We need the fixed track for a small ball-guided machine carriage, 50,000 a year. Sizes are from the foot and the mid-plane.

- Envelope: 350 long, 12 wide, 8 mm high.
- Bed: fourteen M3 x 8 socket head screws (head 5.5 wide, 3 high), 25 mm pitch, first one 12.5 mm from the end. Heads must lie below the top. The locating shoulder has a corner fillet under 0.3 mm.
- Balls: 2.381 mm, one row on each flank, centres 6.2 mm out and 5.5 mm up. They press at 45° above and below centre, up to about 300 N each, and roll past for thousands of kilometres.
- A 0.6 mm wire travels with the carriage at ball height, centred 4.45 mm out. It mustn't rub.
- Rubber wipers and balls are pushed on over the ends.

Expect dust and fine chips, indoors.

Rolling contact at 300 N a ball calls for a hard surface, so I use 100Cr6, induction-hardened and ground. The section is constant, so it starts as a drawn profile that is sawn to length and drilled.

Each groove is two arcs of 1.26 mm radius, 0.53 ball diameters, offset so that the ball touches at 45° above and below. Where the arcs would meet, a slot 0.9 mm wide runs in to 4 mm from the mid-plane. It gives the wire 0.15 mm of room at the floor and on both sides.

The counterbores are 6 mm wide and 4.5 mm deep, which puts the screw heads 1.5 mm below the top. Between counterbore and slot 1.0 mm of steel remains, the thinnest wall in the rail.

The long edges have 0.4 mm chamfers, which clear the shoulder's fillet. The ends are chamfered 0.3 mm, and each groove has a 3 mm countersink at its mouth to lead in balls and wipers.

CAD program (build123d, mm):

```python
"""Rail."""

from math import cos, radians, sin
from build123d import *

RAIL_L, RAIL_W, RAIL_H, RAIL_CHAMFER, END_CHAMFER = 350, 12, 8, 0.4, 0.3
BOLTS, BOLT_PITCH, BOLT_D, CBORE_D, CBORE_DEPTH, CBORE_CSK = 14, 25, 3.5, 6, 4.5, 6.5
SLOT_W, SLOT_FLOOR = 0.9, 4  # relief for the retaining wire
GROOVE_CSK = 3  # lead-in for balls and lips at the grooves' ends
BALL_D = 2.381  # 3/32 inch
TRACK_X, TRACK_Z = 6.2, 5.5  # centre of the loaded balls
RACE_R, CONTACT, PLAY = 0.53 * BALL_D, 45, 0.001  # Gothic arch; the play of each flank is set by the grade of the balls
SIDES = (-1, 1)
ARCH = RACE_R - BALL_D / 2 - PLAY
ARCH_X, ARCH_Z = ARCH * cos(radians(CONTACT)), ARCH * sin(radians(CONTACT))


def pair(x, *rest):
    """A place and its mirror image across the rail."""
    return [(side * x, *rest) for side in SIDES]


def end_faces(length):
    """Both ends of a piece that lies along y."""
    return [Rot(0, 0, turn) * Plane.XZ.offset(length / 2).location for turn in (0, 180)]


def raceways(toward, stock=0):
    """Both Gothic arches; toward is -1 for the rail's and 1 for the carriage's."""
    with BuildSketch() as arches:
        with Locations(pair(TRACK_X - toward * ARCH_X, TRACK_Z - ARCH_Z)):
            Circle(RACE_R - stock)
        with BuildSketch(mode=Mode.INTERSECT):
            with Locations(pair(TRACK_X - toward * ARCH_X, TRACK_Z + ARCH_Z)):
                Circle(RACE_R - stock)
    return arches.sketch


def rail_section(stock=0):
    """The rail's section, with stock on the faces that are ground."""
    with BuildSketch() as section:
        with Locations((0, RAIL_H / 2)):
            Rectangle(RAIL_W + 2 * stock, RAIL_H + 2 * stock)
        chamfer(section.vertices(), RAIL_CHAMFER + 2 * stock)
        add(raceways(-1, stock), mode=Mode.SUBTRACT)
        with Locations(pair(RAIL_W / 2, TRACK_Z)):
            SlotOverall(RAIL_W - 2 * SLOT_FLOOR, SLOT_W, mode=Mode.SUBTRACT)
    return section.sketch


with BuildPart() as rail:
    with BuildSketch(Plane.XZ):
        add(rail_section())
    extrude(amount=RAIL_L / 2, both=True)
    with BuildSketch(Plane.YZ) as side:  # the ends are chamfered for hands and for the seals' lips
        Rectangle(RAIL_L, RAIL_H, align=(Align.CENTER, Align.MIN))
        chamfer(side.vertices(), END_CHAMFER)
    extrude(amount=RAIL_W, both=True, mode=Mode.INTERSECT)
    with BuildSketch() as plan:
        Rectangle(RAIL_W, RAIL_L)
        chamfer(plan.vertices(), END_CHAMFER)
    extrude(amount=RAIL_H, mode=Mode.INTERSECT)
    with Locations(end_faces(RAIL_L)), Locations(pair(TRACK_X, TRACK_Z)):
        CounterSinkHole(BALL_D / 4, GROOVE_CSK / 2, BALL_D / 2, 90)
    with Locations((0, 0, RAIL_H)), GridLocations(0, BOLT_PITCH, 1, BOLTS):
        CounterBoreHole(BOLT_D / 2, CBORE_D / 2, CBORE_DEPTH)
        CounterSinkHole(BOLT_D / 2, CBORE_CSK / 2, counter_sink_angle=90)

result = rail.part
```
